- Lets a fingertip work a slide switch through the underside of a home robot.
- Heights are from the inner face of the floor pad that it slides on. The belly's outer face is 3.7 mm below, the room's floor 13.6 mm below.
- Slot through pad and belly: 6.9 mm wide, 10.3 long, round ends.
- Switch above: knob 3 × 3 mm, its tip at +0.95; mounting plate at +4.9. Travel 3 mm along the slot, with the switch's own detent and stops.
- The slider must not fall out or jam, and must stay 6 mm clear of the room's floor.
- Fingertip force up to 10 N.
- 30,000 a year.

Slot and switch can trap this piece between them, so it needs no fastener. It is one ABS moulding, parted at its flange.

The flange, 9.6 mm across the slot's 6.9, cannot drop through. A 5.4 mm square block rises 4.6 mm above the flange's underside and ends just under the switch plate. That leaves 0.3 mm of play in height altogether, enough to slide freely.

Below, a round stub 6.3 mm across ends 5.6 mm under the pad. It stands about 1.9 mm proud of the belly for the fingertip and 8 mm above the floor. Its end is rounded by 0.8 mm.

The square pocket tapers from 3.06 mm at its mouth to 2.98 at the knob's tip, so the 3 mm knob enters easily and then grips. The pocket runs on into the stub, which keeps the walls there at 1.1 to 1.7 mm and avoids a sink mark on the visible end.

The part in build123d (millimetres):

```python
"""Switch slider."""

import math
from build123d import *

DRAFT = 0.6
SWITCH_Z = 18.5
SLIDER_Z = 13.6
STUB_D, STUB_Z = 6.4, 8


def posts(spots, tip, root, d, mode=Mode.ADD, draft=DRAFT):
    """Round bosses, or their cores, of diameter d at the height tip and drafted toward the height root."""
    wide = d + 2 * abs(tip - root) * math.tan(math.radians(draft))
    low, high = (wide, d) if root < tip else (d, wide)
    with Locations(*[(x, y, (tip + root) / 2) for x, y in spots]):
        Cone(low / 2, high / 2, abs(tip - root), mode=mode)


def blocks(spots, tip, root, size, corner=0.0, mode=Mode.ADD, draft=DRAFT):
    """Ribs, pads or pockets of that size at the height tip, drafted toward the height root."""
    grow = abs(tip - root) * math.tan(math.radians(draft))
    with BuildSketch(Plane((0, 0, root), x_dir=(1, 0, 0), z_dir=(0, 0, 1 if tip > root else -1))) as foot:
        with Locations(*[(x, y if tip > root else -y) for x, y in spots]):
            if corner:
                RectangleRounded(size[0] + 2 * grow, size[1] + 2 * grow, corner + grow)
            else:
                Rectangle(size[0] + 2 * grow, size[1] + 2 * grow)
    extrude(foot.sketch, amount=abs(tip - root), taper=draft, mode=mode)


ORIGIN = [(0, 0)]

with BuildPart() as slider:
    posts(ORIGIN, STUB_Z - SLIDER_Z, 0, STUB_D - 0.1)
    fillet(slider.edges().sort_by(Axis.Z)[0], 0.8)
    blocks(ORIGIN, 1.2, 0, (9.6, 7.2), 1)
    blocks(ORIGIN, SWITCH_Z - SLIDER_Z - 0.3, 0, (5.4, 5.4), 0.6)
    blocks(ORIGIN, STUB_Z - SLIDER_Z + 1.6, 6, (2.88, 2.88), mode=Mode.SUBTRACT)  # takes the switch's 3 mm knob

result = slider.part
```
